This is the floor of a shallow pan that carries tubes in foam, up to 4.5 kg, round a 3.6 mm circle at 2,500 rpm. A wall of 1.5 mm aluminium sheet, 292 × 205 mm inside with 1.5 mm corner radii, will be welded tight round it; from the pan's centre, a 56 mm bearing holder with M5 threads at (±16, ±16) drives it from below with up to 700 N sideways, and four 25 mm supports with M5 threads stand under it at (±110, ±76). Foam lies flat on its upper face, so nothing may stand proud there, and leaked samples and ethanol must not corrode it. Production is 2,000 a year.

Every kilogram that moves pulls with 123 N, so the floor should be light, and it must weld to aluminium walls. That points to 5052-H32 sheet, laser cut and anodised after welding.

The thickness follows from the screws. An M5 flush head is 3.1 mm high, so a 3 mm floor just takes it, and its tip enters the chamfer of the thread below. A 2 mm sheet would leave the heads standing up into the foam.

There are eight holes, four for the holder and four for the supports. Each is 7 mm wide with a 90° countersink to 11.2 mm. The hole is loose on the screw, so the cone does the centring and brings holder and supports to their places as the screws are tightened. Holes are drilled after welding, when the sheet has stopped moving.

The outline fills the wall's inside, 292 × 205 mm, for a continuous seam.

CAD program (OpenSCAD, mm):

```openscad
// Tray. The floor of the pan; the rim is welded to its edge all round.

$fn = 96;

HOLDER_SCREWS = 32;
TRAY_L = 295;
TRAY_W = 208;
TRAY_T = 1.5;
TRAY_R = 1.5;
FLOOR_T = 3;
FLOOR_HOLE = 7;
FLOOR_SINK = 11.2;
COLUMN_X = 110;
COLUMN_Y = 76;

eps = 0.01;

function corners(x, y) = [[-x, -y], [x, -y], [x, y], [-x, y]];

COLUMNS = corners(COLUMN_X, COLUMN_Y);
HOLDER_HOLES = corners(HOLDER_SCREWS / 2, HOLDER_SCREWS / 2);

module rounded_rectangle(l, w, r) {
    offset(r = r)
        square([l - 2 * r, w - 2 * r], center = true);
}

// Through hole with a 90 degree countersink in the top of the floor
module countersunk_hole() {
    sink = (FLOOR_SINK - FLOOR_HOLE) / 2;
    rotate_extrude()
        polygon([
            [0, -eps],
            [FLOOR_HOLE / 2, -eps],
            [FLOOR_HOLE / 2, FLOOR_T - sink],
            [FLOOR_SINK / 2 + eps, FLOOR_T + eps],
            [0, FLOOR_T + eps]
        ]);
}

difference() {
    linear_extrude(FLOOR_T)
        rounded_rectangle(TRAY_L - 2 * TRAY_T, TRAY_W - 2 * TRAY_T, TRAY_R);
    for (p = concat(COLUMNS, HOLDER_HOLES))
        translate(p)
            countersunk_hole();
}
```
